Job: make a lathe's status light visible from the front, and carry it at least 240 mm down the edge of the machine's corner post.

The post is painted sheet steel, 80 mm wide. Its front face is flat, except for the left edge, which is rounded to 4 mm. On top of the post stands a clear block, 80 mm wide, 25 mm deep and 28 mm high, flush with the post's front. A 2 W red, amber and green lamp shines into that block from below.

Put the datum at the post's top left front corner. Nothing stands in front of the post, so there is room forward, but operators pass close by. Expect coolant mist and wiping with mild cleaner. No load other than a careless elbow. Yearly need: 120.

Light has to leave the clear block forward and also travel down, so the piece must be clear itself. Acrylic passes light well, and a laser leaves its edges smooth. A flat outline cut from 3 mm sheet needs no mould, and stands only 3 mm proud of the post.

The upper part covers the block's whole front, 80 by 28 mm, and takes its light there. Clear glue without bubbles must fill that whole joint, for at an air gap the block's own front would throw the light back. It laps 8 mm down over the post, which hides the joint and gives a broad area for glue.

The front of the upper part is matt, for a polished one would miss the main job: seen from the front it would stay nearly dark. Light that enters acrylic from below keeps within 42 degrees of upright, so it meets the front at 48 degrees or more from square, and everything beyond 42 is thrown back inside. So the front is sanded matt over the upper 80 by 36 mm, which scatters light forward and some of it down the leg.

From there a leg 10 mm wide follows the left edge to 265 mm below the post's top. Some 6 mm of its width lies on the flat beside the rounded edge, enough to glue it down. Glue along the whole leg would bleed its light off into the paint, so on the post only the lap to the right of the leg and the leg's lowest 25 mm are glued. Those 25 mm are sanded matt in front too, so that the light shows there; between them and the upper part the leg stays polished. How bright the lower end looks with a 2 W lamp is still to be tried, dry and wet, since coolant or cleaner that creeps behind the unglued leg draws off part of its light.

The part in CadQuery (millimetres):

```python
"""Status strip."""

import cadquery as cq

TOP = 1650
POST_W = 80
LENS_H = 28
LENS_T = 3
STRIP_W = 10
STRIP_Z = 1385

# leads the light down the post's edge; its front is sanded matt over the upper 80 x 36 and the leg's lowest 25, and polished between
strip = (
    cq.Workplane("XZ")
    .polyline([
        (0, LENS_H),
        (POST_W, LENS_H),
        (POST_W, -8),
        (STRIP_W, -8),
        (STRIP_W, STRIP_Z - TOP),
        (0, STRIP_Z - TOP),
    ])
    .close()
    .extrude(LENS_T)
)

result = strip
```
